We need the right half of a toy insect's hollow snout, 100,000 a year. The datum is the middle of the neck, on the seam plane, with distances given forward, up and out. A 3.8 mm head rod runs forward at datum height, 13.2 mm out. A loose spacer, 6 mm across, sits on it from 18.4 to 28.9 mm. From there the rod is bare to its end at 39.1 mm, and has a 2.9 mm neck centred 1.8 mm from that end. It must press in from outside and hold the snout against a child's tug. The left half brings two 2.2 × 8 mm tapping screws, at 26.5 and 44 mm forward and 14 mm up. Their heads seat 2 mm beyond the seam, and round each is a recess 4.6 mm wide and 0.6 mm deep. On top, 24.5 mm up, a hollow toy brick presses onto two 4.8 mm studs, 4 mm out and at 23.8 and 31.8 mm forward.

This is an ABS moulding: it takes a brick's grip on its studs, and tapping screws. The shell is 1.5 mm thick, but 3.3 mm at the tip, and reaches from 19.5 to 66 mm forward, with teeth below and half a nostril at the seam.

The rod lies under the cheek in an open-sided channel about 10 mm long. A 0.25 mm lip on its shelf keeps the rod in, and two keys, 1.3 mm wide, enter the neck so that the snout can't slide off forward.

Each screw boss has a 1.7 mm pilot hole and a 4.4 mm spigot, 0.6 mm high, that drops into the left half's recess and lines up the seam. The screws reach 6 mm past the seam. The studs stand 1.8 mm high on a small deck.

The mould parts at the seam. One slide forms the studs, and another the back and the underside of the channel. The gate is on the snout's back, out of sight from the front.

The part in FreeCAD (millimetres):

```python
"""Snout right."""

import math
import FreeCAD as App
import Part
from FreeCAD import Vector

SMALL = dict(rod=3.8, neck=2.9, seat=6.1, cross=1.8, lip=0.25)
PLAY, EASE = 0.2, 0.05  # running or slip fit; room on each side in a seat
WALL = 1.5
DRAFT = 1
LEAST_DRAFT = 0.6
CORNER = 0.5
SPAN = (26.5, 37.5, 53, 75)  # between the middles of the toy's rod connectors; each is the diagonal of the one before
HEAD_ROD = 33
GRIP = SMALL["seat"] + SMALL["cross"]  # a connector's middle to a rod that it holds crosswise
SPACER = 10.5
CASE_HALF = 15.6
SCREW_D = 2.2
PILOT = 1.7
PILOT_BOSS_D = 5.4
BOSS_STEP = 0.6
SNOUT = [(19.5, 3.2, 14.5, 10, 10.5, 22.3, 24.3), (24, 3.2, 14.5, 10, 10.8, 22.3, 24.3), (31, 3.2, 14.5, 10, 11, 22.3, 24.3), (38.5, 3.2, 14.5, 10, 11, 22, 24),
         (48, 4, 13.5, 10, 10.5, 20.5, 22.3), (57.5, 6.5, 12, 11, 9.5, 17.8, 19.3), (63, 8.2, 10.7, 11, 8.5, 15.3, 16.6), (66.3, 8.7, 9.8, 9.8, 7.4, 12, 12.6)]
SHOULDER_R, CREASE = 3, (21, 46)
SNOUT_TEETH, TOOTH = [(48, 4, 13), (56.5, 6.2, 11.7), (61.5, 7.9, 10.3)], [(0, -1), (4.2, 1.9), (-0.4, 0.9)]
NOSTRIL_AT, NOSTRIL_D, NOSTRIL_TILT = (50.8, 20.8), 4.2, 15
SEAM, SEAM_DEPTH, FLOOR_RISE, CHEEK_LINE, HEAD_SPACER_AT = 0.2, 0.5, 0.3, 10, 17.5
CHANNEL = [(-3.3, 4), (-3.1, -1.4), (-1.4, -3.1), (-0.3, -3.1), (1.3, -2.6), (1.3, 2), (0.9, 4)]  # outward and up from a head rod
CHANNEL_KEY = 1.3
SNOUT_SCREWS, SNOUT_PILOT = [(26.5, 14), (44, 14)], 11
STUD_D = 4.8
STUD_PITCH = 8
STUD_HEIGHT = 1.8
BLOCK_X = 27.8
BLOCK_Y = 24.5
RAIL_Z = SPAN[1] / 2 - GRIP / math.sqrt(2)
RAIL_STOP = SMALL["seat"] + HEAD_SPACER_AT + (SPACER + PLAY) / 2
RAIL_SEAT = SMALL["seat"] + HEAD_ROD
SLOPE = math.tan(math.radians(LEAST_DRAFT))


def drafted_prism(points, height):
    """Stands on a counterclockwise outline and narrows upwards."""
    base = [Vector(x, y, 0) for x, y in points]
    following = base[1:] + base[:1]
    top = []
    for i, point in enumerate(base):
        a = (point - base[i - 1]).normalize()
        b = (following[i] - point).normalize()
        inward = Vector(-a.y - b.y, a.x + b.x, 0) * (height * SLOPE / (1 + a.dot(b)))
        top.append(point + inward + Vector(0, 0, height))
    outlines = [base, top]
    for i in range(len(base)):
        j = (i + 1) % len(base)
        outlines.append([base[i], base[j], top[j], top[i]])
    faces = [Part.Face(Part.makePolygon(outline + outline[:1])) for outline in outlines]
    return Part.makeSolid(Part.makeShell(faces))


def snout_body(inset=0):
    rows = SNOUT[:-1] if inset else SNOUT
    sections = []
    for row in rows:
        x, floor, cheek, low, shoulder, high, crown = row
        end = (row is rows[0]) - (row is rows[-1])
        top = Vector(0, crown - inset, 0)
        side = Vector(shoulder - 0.8 * inset, high - 0.8 * inset, 0)
        hip = Vector(cheek - inset, low, 0)

        # the crown's arc leaves the top almost level and runs to the side
        down = Vector(-0.03, -1, 0).normalize()
        chord = side - top
        radius = chord.dot(chord) / (2 * chord.dot(down))
        centre = top + down * radius

        # the shoulder's fillet touches the cheek's line and the crown's arc
        fillet = SHOULDER_R - inset
        along = (side - hip).normalize()
        base = hip + Vector(-along.y, along.x, 0) * fillet
        offset = base - centre
        b = offset.dot(along)
        reach = -b + math.sqrt(b * b - offset.dot(offset) + (radius - fillet) ** 2)
        middle = base + along * reach
        start = hip + along * reach
        stop = centre + (middle - centre).normalize() * radius
        fillet_mid = middle + (start + stop - middle * 2).normalize() * fillet
        crown_mid = centre + (stop + top - centre * 2).normalize() * radius

        lines = Part.makePolygon([
            top,
            Vector(0, floor + inset, 0),
            Vector(cheek - inset - FLOOR_RISE, floor + inset + FLOOR_RISE, 0),
            hip,
            start,
        ])
        section = Part.Wire(lines.Edges + [
            Part.Arc(start, fillet_mid, stop).toShape(),
            Part.Arc(stop, crown_mid, top).toShape(),
        ])
        section.Placement = App.Placement(
            Vector(x + inset * (end > 0), 0, 0),
            App.Rotation(Vector(0, 1, 0), DRAFT * end - 90),
        )
        sections.append(section)
    return Part.makeLoft(sections, True, False, False, 8)


def nostril():
    x, y = NOSTRIL_AT
    hole = Part.makeCylinder(NOSTRIL_D / 2, 4 * WALL, Vector(x, y - 2 * WALL, 0), Vector(0, 1, 0))
    return hole.rotated(Vector(x, y, 0), Vector(0, 0, 1), -NOSTRIL_TILT)


def head_channel():
    """Takes the last 10 mm of a head rod from outside. Its shelf has one lip, and two keys enter the rod's neck."""
    length, bore = RAIL_SEAT - RAIL_STOP, SMALL["rod"] / 2
    opening = SMALL["rod"] - SMALL["lip"]
    outline = [Vector(0, y, z) for z, y in CHANNEL]
    profile = Part.Face(Part.makePolygon(outline + outline[:1]))
    shelf = (
        profile.extrude(Vector(-length, 0, 0))
        .cut(Part.makeCylinder(bore, length, Vector(-length, 0, 0), Vector(1, 0, 0)))
        .cut(Part.makeBox(length, opening, SMALL["rod"], Vector(-length, bore - opening, 0)))
    )
    neck = SMALL["neck"] + 2 * EASE
    keys = (
        profile.extrude(Vector(-CHANNEL_KEY, 0, 0))
        .translated(Vector(CHANNEL_KEY / 2 - SMALL["cross"], 0, 0))
        .cut(Part.makeBox(length, neck, SMALL["rod"], Vector(-length, -neck / 2, -bore)))
    )
    half_width = CHEEK_LINE / 2
    drafted = drafted_prism(
        [(-length, -half_width), (0, -half_width), (0, half_width), (-length, half_width)], length
    ).translated(Vector(0, 0, CHANNEL[0][0]))
    channel = shelf.fuse(keys).common(drafted).removeSplitter()
    return channel.translated(Vector(RAIL_SEAT, 0, RAIL_Z))


def snout_half(boss):
    """What both halves have: shell, teeth, bosses, studded deck, a crease along the cheek, and under it the channel for a head rod."""
    bosses = [
        Part.makeCone(boss / 2, boss / 2 + CASE_HALF * SLOPE, CASE_HALF, Vector(x, y, 0))
        for x, y in SNOUT_SCREWS
    ]
    crease = Part.makeBox(
        CREASE[1] - CREASE[0], SEAM_DEPTH, 4 * WALL,
        Vector(CREASE[0], CHEEK_LINE - SEAM_DEPTH / 2, RAIL_Z - 2 * WALL),
    )
    seam = (
        Part.makeCylinder(2 * SNOUT[-1][0], 2 * SEAM, Vector(0, 0, -SEAM))
        .fuse(crease)
        .cut(snout_body(SEAM_DEPTH))
    )
    # deck and teeth start inside the seam's gap
    bottom = SEAM / 2
    deck_length = 2 * STUD_PITCH - 1
    deck = Part.makeBox(
        deck_length, WALL, STUD_PITCH - 0.5 - bottom,
        Vector(BLOCK_X + 0.3 - deck_length / 2, BLOCK_Y - WALL, bottom),
    )
    part = snout_body().fuse(head_channel()).fuse(deck)
    for x, y, width in SNOUT_TEETH:
        tooth = drafted_prism(TOOTH, width - bottom).translated(Vector(x, y, bottom))
        part = part.fuse(tooth)
    part = part.cut(snout_body(WALL).cut(bosses)).cut(seam).cut(nostril())
    for x in (BLOCK_X - STUD_PITCH / 2, BLOCK_X + STUD_PITCH / 2):
        stud = Part.makeCylinder(STUD_D / 2, STUD_HEIGHT, Vector(x, BLOCK_Y, STUD_PITCH / 2), Vector(0, 1, 0))
        rim = [edge for edge in stud.Edges if edge.BoundBox.YMin > BLOCK_Y + STUD_HEIGHT / 2]
        part = part.fuse(stud.makeChamfer(CORNER / 2, rim))
    return part


half = snout_half(PILOT_BOSS_D)
places = SNOUT_SCREWS
depth = SNOUT_PILOT

steps = [Part.makeCylinder(SCREW_D, 2 * BOSS_STEP, Vector(x, y, -BOSS_STEP)) for x, y in places]
pilot_holes = [
    Part.makeCone(PILOT / 2, PILOT / 2 - depth * SLOPE, depth, Vector(x, y, -BOSS_STEP))
    for x, y in places
]

result = half.fuse(steps).cut(pilot_holes)
Part.show(result)
```
